- Closed half of a track gearbox on a crawler; it carries the motor and one end of the drive axle. One design must fit left and right.
- Datum: motor face z 0, drive axle at the origin, motor shaft at x 63.
- Motor: spigot 31.5 x 5, three M6 on a 45 circle at 0, 120 and 240 degrees; 40 N m, 54 at stall.
- Gears: wheel 94 across, z 15.5 to 29.5; pinion 40 across.
- Axle bearing: 42 x 12, outer ring standing.
- Cover: joins at z 31 and holds the other bearings, so it must repeat its position.
- The other track's motor, 60 across, reaches 9.5 past z 0 at (31.5, 54.6).
- A belly guard bears 53 from the axle, at -69 degrees on one side and 129 on the other, and is held by an M6 screw at -150 degrees, 57 out, at z 7.
- Grease inside, sludge outside, 3 m deep.

Eighty cases a year don't pay for a casting pattern, so I mill them from 6061 plate. Both bores, the dowel holes and the joint face are cut in one holding, which keeps the 63 mm centres true.

The gear room is 16.5 deep and leaves a 14.5 floor. That takes the 12 mm bearing in a blind bore, with 1.7 mm still closed behind it. The wheel has 1 mm of room all round. The motor's screws go in from the gear side, their heads sunk in the floor.

Metal meets metal at cover and motor, with O-rings in 1.1 mm grooves, so rubber doesn't set the gears' end play. Seven M4 threads and two 4 mm dowels hold and place the cover.

A 63 mm recess, 11 deep, clears the other motor by 1.5 and leaves 3.5 under the wheel. The outline has both soles and a flat with a blind M6 thread, so the case fits either side. Two M10 x 1 ports fill and drain the grease.

The model, in CadQuery:

```python
"""Gear case."""

import math
import cadquery as cq

RIGHT, LEFT = (-1, 1)
LEAD_IN = 0.5
SLIDE_FIT = 0.02
PITCH = {3: 0.5, 4: 0.7, 5: 0.8, 6: 1, 8: 1.25, 10: 1.5, 12: 1.75}
CORE = {3: 2.5, 4: 3.3, 5: 4.2, 6: 5, 8: 6.8}
CLEAR = {3: 3.2, 4: 4.5, 5: 5.5, 6: 6.6, 8: 9, 10: 11, 12: 13}
CASE_BEARING = (20, 42, 12)  # 6004
PORT_D = 10
SEAL_CORD, SEAL_GROOVE = 1.5, (2, 1.1)  # the gearboxes' O-rings are squeezed by 27 %, and fill 80 % of their grooves
MODULE = 2
PINION_TEETH = 18
WHEEL_TEETH = 45
GEAR_CENTRES = MODULE * (PINION_TEETH + WHEEL_TEETH) / 2
GEARBOX_LEAN, GEARBOX_TILT = 30, 9  # the motors lie above and below a line that rises forward, so that the lower one hangs no lower than the cases
CASE_R, CASE_LOBE_R, WHEEL_ROOM_R, PINION_ROOM_R, SCREW_ROOM_R = 60, 35, 48, 22, 8
CASE_SOLE, CASE_SEAT = 53, 57  # flats, from the axle: the belly guard lies against the soles, and is screwed to the seats
END_PLAY = 0.2
CASE_H, CASE_DEPTH, CASE_RELIEF, SEAL_LAND, MOTOR_SEAL_BORE = 31, 16.5, (34, 0.6), 1.2, 54  # cover, case and motor meet metal to metal
CASE_THREAD = 12
DOWEL_DEPTH = 7
CASE_SCREW_INSET = 5
MOTOR_SPIGOT = (31.5, 5)
MOTOR_PCD = 45
MOTOR_SCREW_BORE = 11
MOTOR_SCREW_SEAT = 6.5
MOTOR_RECESS = (63, 11)  # in the case's back, for the end of the other track's motor


def polar(r, angle, centre=(0, 0)):
    return (centre[0] + r * math.cos(math.radians(angle)), centre[1] + r * math.sin(math.radians(angle)))


def gearbox_lean(s):
    """Up on the left, down on the right."""
    return GEARBOX_LEAN + s * GEARBOX_TILT


CASE_HOLES = [*[polar(CASE_R - CASE_SCREW_INSET, a) for a in (100, 130, 200, 262)], (48, -39), *[polar(CASE_LOBE_R - CASE_SCREW_INSET, a, (GEAR_CENTRES, 0)) for a in (-35, 35)]]
CASE_DOWELS = [polar(CASE_R - CASE_SCREW_INSET, a) for a in (175, 295)]
MOTOR_HOLES = [polar(MOTOR_PCD / 2, a, (GEAR_CENTRES, 0)) for a in (0, 120, 240)]
RECESS_AT = polar(GEAR_CENTRES, -2 * GEARBOX_LEAN)
GREASE_PORTS = [polar(42.5, 105 - GEARBOX_LEAN), polar(42.5, 255 - GEARBOX_LEAN)]  # one above to fill, one below to drain; 60 g of gear grease NLGI 0
SEAT_WAY = 180 - GEARBOX_LEAN
CASE_FLATS = [(90 - gearbox_lean(RIGHT), CASE_SOLE), (270 - gearbox_lean(LEFT), CASE_SOLE), (SEAT_WAY, CASE_SEAT)]  # a sole for each side, as the case fits either
BELLY_SEAT_Z = 7
BELLY_THREAD = 12


def oval(a, ra, b, rb):
    """Two circles, side by side along x, and their outer tangents."""
    side = math.degrees(math.acos((ra - rb) / (b[0] - a[0])))
    return (
        cq.Workplane()
        .moveTo(*polar(ra, side, a))
        .threePointArc(polar(ra, 180, a), polar(ra, -side, a))
        .lineTo(*polar(rb, -side, b))
        .threePointArc(polar(rb, 0, b), polar(rb, side, b))
        .close()
    )


def tapped(body, plane, places, d, depth):
    """Blind metric threads at the places, with their drilled run-outs."""
    return (
        body.copyWorkplane(plane)
        .pushPoints(places).hole(d, depth)
        .pushPoints(places).hole(CORE[d], depth + 2.5 * PITCH[d])
    )


def case_blank():
    """The case is drawn turned over."""
    blank = oval((0, 0), CASE_R, (GEAR_CENTRES, 0), CASE_LOBE_R).extrude(CASE_H)
    for way, distance in CASE_FLATS:
        blank = blank.cut(
            cq.Workplane()
            .box(CASE_R, 4 * CASE_R, CASE_H, centered=(False, True, False))
            .translate((distance, 0, 0))
            .rotate((0, 0, 0), (0, 0, 1), -way)
        )
    return blank


def turned_over(places):
    return [(x, -y) for x, y in places]


def gear_room(height, grow=0):
    """Room for both gears, and for the heads of the motor's screws."""
    gears = oval((0, 0), WHEEL_ROOM_R + grow, (GEAR_CENTRES, 0), PINION_ROOM_R + grow).extrude(height)
    screws = oval((GEAR_CENTRES, 0), PINION_ROOM_R + grow, (GEAR_CENTRES + MOTOR_PCD / 2 - 2, 0), SCREW_ROOM_R + grow).extrude(height)
    return gears.union(screws)


def cover_groove():
    return gear_room(SEAL_GROOVE[1], SEAL_LAND + SEAL_GROOVE[0]).cut(gear_room(SEAL_GROOVE[1], SEAL_LAND))


def motor_groove():
    """It lies outside the motor's screws, so that their holes stay dry."""
    return (
        cq.Workplane(origin=(GEAR_CENTRES, 0, 0))
        .circle((MOTOR_SEAL_BORE + SEAL_CORD + SEAL_GROOVE[0]) / 2)
        .circle((MOTOR_SEAL_BORE + SEAL_CORD - SEAL_GROOVE[0]) / 2)
        .extrude(SEAL_GROOVE[1])
    )


BELLY_SEAT = cq.Plane(origin=(*polar(CASE_SEAT, -SEAT_WAY), BELLY_SEAT_Z), xDir=(0, 0, 1), normal=(*polar(1, -SEAT_WAY), 0))


def make_gear_case():
    """The open side is up, with the motor's face on z = 0."""
    floor = CASE_H - CASE_DEPTH
    on_floor = cq.Workplane(origin=(0, 0, floor))
    on_top = cq.Workplane(origin=(0, 0, CASE_H))
    case = (
        case_blank()
        .cut(cover_groove().translate((0, 0, CASE_H - SEAL_GROOVE[1])))
        .cut(motor_groove())
        .cut(gear_room(CASE_DEPTH).translate((0, 0, floor)))
    )
    case = (
        case.copyWorkplane(on_floor)
        .pushPoints([(0, 0)]).hole(CASE_BEARING[1] + SLIDE_FIT, CASE_BEARING[2] + END_PLAY)
        .pushPoints([(0, 0)]).hole(CASE_RELIEF[0], CASE_BEARING[2] + END_PLAY + CASE_RELIEF[1])
        .edges(cq.selectors.NearestToPointSelector((0, 0, floor))).chamfer(LEAD_IN)
    )
    case = (
        case.copyWorkplane(on_floor)
        .pushPoints([(GEAR_CENTRES, 0)]).hole(MOTOR_SPIGOT[0])
        .pushPoints(MOTOR_HOLES).cboreHole(CLEAR[6], MOTOR_SCREW_BORE, floor - MOTOR_SCREW_SEAT)
    )
    case = tapped(case, on_top, turned_over(CASE_HOLES), 4, CASE_THREAD)
    case = tapped(case, cq.Workplane(BELLY_SEAT), [(0, 0)], 6, BELLY_THREAD)
    case = (
        case.copyWorkplane(on_top)
        .pushPoints(turned_over(CASE_DOWELS)).hole(4, DOWEL_DEPTH)
        .pushPoints(turned_over(CASE_DOWELS)).hole(3.8, DOWEL_DEPTH + 1.5)
    )
    case = case.copyWorkplane(on_floor).pushPoints(turned_over(GREASE_PORTS)).hole(PORT_D)
    recess = cq.Workplane().pushPoints(turned_over([RECESS_AT])).circle(MOTOR_RECESS[0] / 2).extrude(MOTOR_RECESS[1])
    return case.cut(recess)


result = make_gear_case()
```
